Inside a sealed pool robot, a battery pack of 98 g stands on end over a warm aluminium plate, under a plastic hood that also carries the circuit board. The pack's end is a flat oval of 37.4 × 19 mm, and 3.4 mm are left between it and the plate; this part fills that gap, takes up the pack's length tolerance, stops rattling and slows heat from the plate, but must not push the hood up with more than 40 N. The place is dry, and 60,000 are needed a year.

A soft spring with a large face is wanted, and closed-cell foam is that as well as a heat barrier. The pad is 5 mm thick when free and is squeezed to 3.4 mm, by 32%. That leaves travel either way for a long or short pack. A pad under nearly the whole end, 35.4 mm long and with a face of about 550 mm², would push with an estimated 36 N, close to the limit. And that is for a pack of nominal length. One 0.5 mm longer, which I assume can come, squeezes the pad by 2.1 mm and would bring at least 36 × 2.1 / 1.6 = 47 N, 7 N or more over the limit. So the pad is only 24 mm long: over about 350 mm² a nominal pack brings 36 × 350 / 550 = 23 N and the long one about 30 N, which leaves room for the foam to stiffen. Both are estimates, to be tested with the foam as delivered, and the test needs a long pack too. Beyond the pad's ends the thin layer of still air slows the heat about as well as the foam.

The outline is 24 × 17 mm with 8 mm corners, 1 mm inside the pack's long sides and 6.7 mm inside its ends, so that it doesn't bulge past the pack.

A steel-rule die cuts it from self-adhesive sheet. The adhesive holds it on the plate while the pack is lowered onto it.

The part in FreeCAD (millimetres):

```python
"""Pack pad."""

import FreeCAD as App
import Part
from FreeCAD import Vector

PAD = (5, 3.4)
PAD_PLAN = [(12, -8.5, 8), (12, 8.5, 8), (-12, 8.5, 8), (-12, -8.5, 8)]  # shorter than the pack's end, so that a long pack doesn't push too hard

points = [Vector(x, y, 0) for x, y, radius in PAD_PLAN]
pad = Part.Face(Part.makePolygon(points + points[:1])).extrude(Vector(0, 0, PAD[0]))
corners = [e for e in pad.Edges if abs(e.CenterOfMass.z - PAD[0] / 2) < 1e-6]
pad = pad.makeFillet(PAD_PLAN[0][2], corners)

result = pad
Part.show(result)
```
